Five small air valves on a moving robot hand share one supply and two exhaust lines, and this part feeds them. Its datum is the middle of its top. The valves are 10 mm wide and stand side by side at 10.5 mm pitch along x. Each has three 2.5 mm ports underneath, at y = -15, 0 and 15; the middle one is the supply. Each is held by two M2 screws, at (2.5, -8.5) and (-2.5, 8.5) mm from its own centre.

Air is at 5 bar. Hoses connect with G1/8 fittings and should be able to leave at either end, because left and right hands are mirrored. The plate below has M3 threads at (±31, ±8.5). Ten are needed a year, for indoor use.

Three straight galleries, one under each row of ports, do the whole job. I drill them from both ends of a 6061 block of 70 x 50 x 16 mm and thread each end G1/8. A plug closes whichever end isn't used, so one block fits both hands.

The galleries lie at y = -17, 0 and 17. The outer ones are 2 mm outside their ports, and the 2.5 mm drillings still open fully into the 8.8 mm bores. This spacing leaves 7.3 mm of metal between the threads. All the screws stand in those two strips at y = ±8.5: the valves' M2 threads, and the four M3 holes that pass right through to the plate. None of them meets an air passage.

Round the threads the outer walls are 3.1 mm thick, ample for 5 bar. The M3 heads are sunk 3.5 mm. The top face is milled flat, since the valve gaskets seal on it.

The part in build123d (millimetres):

```python
"""Manifold. Supply in the middle gallery, exhaust in the outer two, G1/8 at both ends.

The origin is in the middle of the underside; the brief's datum, the middle of the top, is at z = 16.
"""

from build123d import *

PITCH = {2: 0.4, 3: 0.5, 4: 0.7, 5: 0.8, 6: 1, 10: 1.5}  # ISO metric coarse
CLEAR = {2: 2.4, 3: 3.4, 4: 4.5, 5: 5.5, 10: 11}
G_EIGHTH = 9.728
G_CORE = 8.8
X = Vector(1, 0, 0)
Z = Vector(0, 0, 1)
MANIFOLD_L = 70
MANIFOLD_W = 50
MANIFOLD_H = 16
GALLERY_Y, GALLERY_TAP, PORT_Y, PORT_D = (-17, 0, 17), 8, (-15, 0, 15), 2.5
MANIFOLD_BOLTS, MANIFOLD_SINK = [(x, y) for x in (-31, 31) for y in (-8.5, 8.5)], 3.5
VALVE_X = [(k - 2) * 10.5 for k in range(5)]
VALVE_BOLTS = [(2.5, -8.5), (-2.5, 8.5)]
VALVE_TAP = 5.5


def mouths(points, along):
    return Locations(*[Plane(origin=p, z_dir=along) for p in points])


def hole(points, along, d, depth):
    """Plain holes from these points."""
    with mouths(points, along):
        Cylinder(d / 2, depth, align=(Align.CENTER, Align.CENTER, Align.MIN), mode=Mode.SUBTRACT)


def tap(points, along, d, depth):
    """Blind threads, with the tap drill three pitches deeper."""
    core, drilled = d - PITCH[d], depth + 3 * PITCH[d]
    hole(points, along, d, depth)
    hole(points, along, core, drilled)
    with mouths([Vector(p) + along * drilled for p in points], along):
        Cone(core / 2, 0, 0.3 * core, align=(Align.CENTER, Align.CENTER, Align.MIN), mode=Mode.SUBTRACT)


def slab(xs, ys, zs, mode=Mode.ADD):
    """A block between two values on each axis."""
    with Locations((sum(xs) / 2, sum(ys) / 2, sum(zs) / 2)):
        Box(*(abs(b - a) for a, b in (xs, ys, zs)), mode=mode)


def both(half):
    return -half, half


def level(points, z):
    return [(x, y, z) for x, y in points]


VALVE_TAPS = [(x + dx, y) for x in VALVE_X for dx, y in VALVE_BOLTS]
VALVE_FEEDS = [(x, y) for x in VALVE_X for y in PORT_Y]

with BuildPart() as manifold:
    slab(both(MANIFOLD_L / 2), both(MANIFOLD_W / 2), (0, MANIFOLD_H))
    for side in (1, -1):
        ends = [(side * MANIFOLD_L / 2, y, MANIFOLD_H / 2) for y in GALLERY_Y]
        hole(ends, -X * side, G_CORE, MANIFOLD_L / 2)
        hole(ends, -X * side, G_EIGHTH, GALLERY_TAP)
    hole(level(VALVE_FEEDS, MANIFOLD_H), -Z, PORT_D, MANIFOLD_H / 2)
    tap(level(VALVE_TAPS, MANIFOLD_H), -Z, 2, VALVE_TAP)
    hole(level(MANIFOLD_BOLTS, MANIFOLD_H), -Z, CLEAR[3], MANIFOLD_H)
    hole(level(MANIFOLD_BOLTS, MANIFOLD_H), -Z, 6, MANIFOLD_SINK)

result = manifold.part
```
